A robot wets its mop through four outlets in its floor. This part closes the water channels from below and shares the water evenly.

Datum: the middle of the outlet row; x across, y rearward, in mm.
- Outlets: 3 mm holes at x = ±12.5 and ±37.5, through the floor.
- The channel body above is PC-ABS with a flat underside. One channel runs from x = -37.5 to 88 at y = 0, the other from (55, -12) to (88, -12). Their walls end 3.3 from the channels' centre lines, and 4.7 along the outlet row. The walls are 1.6 thick.
- It has 2.5 mm locating holes, 1.5 deep, at (-45, 0) and (68, -6).
- Below that underside, the floor is 3.4 thick and may be recessed by 1.2.
- Nothing may stand below the floor.
- The pump gives 150 ml/min in bursts. All four outlets must run.
- Tight for life. 100,000 a year.

Four open 3 mm holes would not share the water. At 150 ml/min they drop about 4 Pa, while surface tension can hold a hole shut with about 100. I narrow each to a 1 mm jet. The water then leaves at 0.8 m/s, which takes at least 317 Pa. Surface tension can hold a jet shut with 290, but while the last one is shut, the other three run at 1.06 m/s, which takes at least 563. That is nearly twice what opens it. Short bursts and lime are not in this sum, so it still needs a test.

The rest is a flat plate, 1.2 mm thick, which fills the floor's recess. It follows the channel body's outline, with a web between the two channels to keep it one piece. Two 2.4 mm pegs set it in place for welding, so I mould it in the same PC-ABS. An ultrasonic weld between two flat faces would not be reliably tight, so the plate's top has a pointed ridge, 0.4 mm high and 0.5 wide at its foot, in a closed loop round each channel: 2.5 from the centre lines, and 3.9 along the outlet row, which is the middle of the walls. That leaves 0.55 of wall on each side for the melt.

Each jet runs through a short tapered nozzle, 2.8 mm at its root, which reaches down into the outlet and ends 0.8 mm inside the floor. The water thus leaves below the joint between plate and floor, and nothing catches on carpet.

The part in build123d (millimetres):

```python
"""Nozzle plate. It closes the manifold (the channel body), and lies in a recess of the floor, with its four nozzles in the outlets.

The brief's datum, the middle of the outlet row, is at y = 90 here. z points up, and the floor reaches from z = 10 to 13.4."""

import math
from build123d import *

SIDES = (-1, 1)


def sin(degrees):
    return math.sin(math.radians(degrees))


def cos(degrees):
    return math.cos(math.radians(degrees))


def polar(radius, degrees, about=(0, 0)):
    return about[0] + radius * cos(degrees), about[1] + radius * sin(degrees)


DRAFT = 0.6
FLOOR_T = 3.4
LEAD_IN = 0.4
BELLY = 10
FLOOR = BELLY + FLOOR_T
OUTLET_Y, OUTLET_PITCH, OUTLET_D = 90, 25, 3
JET_D, NOZZLE_T = 1, 1.2  # throttles in the nozzle plate, which share the water evenly
OUTLETS = [((k - 1.5) * OUTLET_PITCH, OUTLET_Y) for k in range(4)]
NIPPLE = (55, 78)
PUMP = (88, 84)
PUMP_PORTS = 12
MANIFOLD_PEGS = ((-45, OUTLET_Y), (68, 84))
RIDGE_R, RIDGE_W, RIDGE_H = 2.5, 0.5, 0.4  # the weld ridge, on the middle of the manifold's walls


def rect(x0, x1, y0, y1, r=0, grow=0):
    with BuildSketch() as outline:
        with Locations(((x0 + x1) / 2, (y0 + y1) / 2)):
            size = abs(x1 - x0) + 2 * grow, abs(y1 - y0) + 2 * grow
            RectangleRounded(*size, r + grow) if r else Rectangle(*size)
    return outline.sketch


def discs(d, *points):
    with BuildSketch() as outline:
        with Locations(*(points or [(0, 0)])):
            Circle(d / 2)
    return outline.sketch


def link(a, ra, b, rb):
    """Two circles and the tangents between them."""
    way = math.degrees(math.atan2(b[1] - a[1], b[0] - a[0]))
    side = math.degrees(math.acos((ra - rb) / math.dist(a, b)))
    with BuildSketch() as outline:
        with BuildLine():
            ThreePointArc(polar(ra, way + side, a), polar(ra, way + 180, a), polar(ra, way - side, a))
            Line(polar(ra, way - side, a), polar(rb, way - side, b))
            ThreePointArc(polar(rb, way - side, b), polar(rb, way, b), polar(rb, way + side, b))
            Line(polar(rb, way + side, b), polar(ra, way + side, a))
        make_face()
    return outline.sketch


def prism(sketch, z0, z1, draft=DRAFT, on=Plane.XY):
    """The sketch extruded from z0 to z1, narrowing toward z1 by the draft."""
    base, way, solids = on.offset(z0), on.z_dir * math.copysign(1, z1 - z0), []
    for face in sketch.faces():
        solid = Solid.extrude(base * face, way * abs(z1 - z0))
        walls = [f for f in solid.faces() if abs(f.normal_at().dot(way)) < 0.5]
        solids.append(solid.draft(walls, Plane(base.origin, z_dir=way), draft) if draft else solid)
    return Part(solids)


def pad(sketch, z0, z1, draft=DRAFT, on=Plane.XY):
    add(prism(sketch, z0, z1, draft, on))


def pocket(sketch, mouth, floor, draft=DRAFT, on=Plane.XY):
    cut(prism(sketch, mouth, floor, draft, on))


def cut(*tools):
    add([solid for tool in tools for solid in tool.solids()], mode=Mode.SUBTRACT)


def join(*shapes):
    add([solid for shape in shapes for solid in shape.solids()])


def holes(d, points, z0, z1, on=Plane.XY):
    pocket(discs(d, *points), z0, z1, 0, on)


def spigot(sketch, z0, z1, draft=0):
    """A shaft whose end at z1 is chamfered."""
    neck = z1 - math.copysign(LEAD_IN, z1 - z0)
    shaft = prism(sketch, z0, neck, draft)
    end = shaft.faces().sort_by(Axis.Z)[-1 if z1 > z0 else 0]
    join(shaft, prism(Sketch([Pos(0, 0, -neck) * end]), neck, z1, 35))


BARBS = [(PUMP[0], PUMP[1] + s * PUMP_PORTS / 2) for s in SIDES]


def channels(r):
    return link(NIPPLE, r, BARBS[0], r) + link(OUTLETS[-1], r, BARBS[1], r) + link(OUTLETS[0], r + 1.4, OUTLETS[-1], r + 1.4)


def nozzle_outline(grow=0):
    web = rect(NIPPLE[0] + 4, PUMP[0] - 4, NIPPLE[1] + 2, OUTLET_Y - 2, grow=grow)
    return channels(3.3 + grow) + web + link(MANIFOLD_PEGS[0], 2.8 + grow, OUTLETS[0], 2.8 + grow)


foot = FLOOR - NOZZLE_T
with BuildPart() as plate:
    pad(nozzle_outline(), FLOOR, foot, 0)
    pad(channels(RIDGE_R + RIDGE_W / 2) - channels(RIDGE_R - RIDGE_W / 2), FLOOR, FLOOR + RIDGE_H, 30)  # it melts in welding
    for at in MANIFOLD_PEGS:
        spigot(discs(2.4, at), FLOOR, FLOOR + 1.4)
    pad(discs(OUTLET_D - 0.2, *OUTLETS), foot, BELLY + 0.8, 5)
    holes(JET_D, OUTLETS, BELLY, FLOOR)

result = plate.part
```
